Each load roller of a pallet robot turns on two bearings of 20 mm bore, centred 23 mm either side of the roller's middle, and needs a fixed axle that hospital fitters can remove without a press. Two 10 mm plates with 20 mm holes carry it, their inner faces 101 mm apart. A 4 mm hole runs upright through each plate and its axle hole, at mid thickness. Walls 124 mm apart enclose the whole, which a removable 15 mm pivot pin holds between them; once that is drawn, it comes out downward. The roller bears 1.84 kN on wet-mopped floors. The axle must also keep the plates from squeezing the bearings. Make 800 a year.

Removal by hand rules out a press fit, so the axle is one plain diameter, 19.97 mm, that slips through bearings and plates alike. At 121 mm long it ends flush with the plates' outer faces and 1.5 mm from each wall.

Two 4 mm cross holes, 55.5 mm either side of the middle, line up with those in the plates. A spring pin through each stops the axle turning and fixes the plates' distance, so nothing presses on the bearings. The walls leave the axle no way out in place. To change a roller, the fitter props up the robot, draws the pivot pin, lowers plates and rollers from between the walls, and then drives out the axle's two pins.

Half the load, 0.92 kN, acts 32.5 mm from the plate's middle. That is 30 N·m, or 38 MPa, which C45 takes easily. The cross holes lie inside the plates, where the bending has faded.

It is turned from bar, drilled and ground, with 1 mm chamfers to enter the bearings. Mop water would rust bare C45 into its holes, so it is blackened, and coated with waterproof grease at each fitting.

The model, in FreeCAD:

```python
"""Roller axle, built along z from its middle; its cross holes run along x, which is upright in the robot. Its two pins set the plates apart, so that nothing presses on the bearings."""

import FreeCAD as App
import Part
from FreeCAD import Vector

LINK_T = 10
BOGIE_U = 50.5
AXLE_D = 19.97
ROLL_D = 4  # nominal diameter: that of the drilled hole
SIDES = (-1, 1)
X = Vector(1, 0, 0)

r, end = AXLE_D / 2, BOGIE_U + LINK_T
axle = Part.makeCylinder(r, 2 * end, Vector(0, 0, -end))
rims = [e for e in axle.Edges if isinstance(e.Curve, Part.Circle)]
axle = axle.makeChamfer(1, rims)

for s in SIDES:
    start = Vector(-AXLE_D, 0, s * (BOGIE_U + LINK_T / 2))
    axle = axle.cut(Part.makeCylinder(ROLL_D / 2, 2 * AXLE_D, start, X))

result = axle
Part.show(result)
```
